The camera head of a patrol robot stands on a leaning mast, and this is the mast's inner core, hidden by a cover. It joins two level aluminium plates, 8 mm thick, whose facing sides are 398 mm apart; the upper plate measures 74 mm fore and aft by 92 across, with a 30 mm cable hole in its middle. The lower plate has the same hole 63 mm further aft, and the core stands round both. The head weighs up to 6 kg, with its centre 526 mm above the lower plate, and steps shake it with 4 g. Three leads of 4.5 mm enter from the front, about 58 mm above the lower plate, through a rubber grommet for a 24 mm hole, and meet a coupler 20 mm across inside. Sixty are needed a year.

The core must be stiff, hollow and weldable to aluminium plates. Square tube, 60 x 60 x 2 mm in 6063-T6, does this straight from stock. It fits on the upper plate with room for the weld, and the coupler passes inside.

The offset of 63 mm over 398 is a lean of 9 degrees. Two parallel mitres of 9 degrees, 403 mm apart along the tube, make both ends sit flat on their plates.

The leads enter by a 24 mm hole in the front wall, 63 mm up the tube's axis, which the lean brings down to 58 mm at the wall. It is the weakest section: 6 x 9.81 x 4 = 235 N at 464 mm gives 109 N m, and with about 6,500 mm3 of section left that is 17 MPa. At the foot it is 14 MPa. Both are low even for 6063 softened by welding, so 2 mm of wall is enough.

The part in CadQuery (millimetres):

```python
"""Mast tube.

Drawn upright: z runs up the tube's axis from the top of the lower plate, and -x is the front. On the robot it leans 9 degrees forward.
"""

from math import cos, radians, tan
import cadquery as cq

SHEET = 3
TRAY_Z = 390
TRAY_TOP = TRAY_Z + SHEET
MAST_TOP_Z = 807
CORE, CORE_WALL, CORE_LEAN, CORE_FOOT_T, CORE_TOP = 60, 2, 9, 8, (74, 92, 8)

CORE_Z = (TRAY_TOP + CORE_FOOT_T, MAST_TOP_Z - CORE_TOP[2])
CORE_L = (CORE_Z[1] - CORE_Z[0]) / cos(radians(CORE_LEAN))
CORE_WINDOW = (63, 24)  # height along the tube, diameter


def make_mast_tube():
    # the ends are cut level with the leaning tube's plates
    rise = CORE / 2 * tan(radians(CORE_LEAN))
    core = (
        cq.Workplane("XZ")
        .polyline([
            (-CORE / 2, rise),
            (CORE / 2, -rise),
            (CORE / 2, CORE_L - rise),
            (-CORE / 2, CORE_L + rise),
        ])
        .close()
        .extrude(CORE / 2, both=True)
    )
    bore = (
        cq.Workplane("XY")
        .rect(CORE - 2 * CORE_WALL, CORE - 2 * CORE_WALL)
        .extrude(CORE_L + CORE, both=True)
    )
    window = (
        cq.Workplane("YZ", origin=(-CORE / 2, 0, CORE_WINDOW[0]))
        .circle(CORE_WINDOW[1] / 2)
        .extrude(CORE_WALL)
    )
    return core.cut(bore).cut(window)


result = make_mast_tube()
```
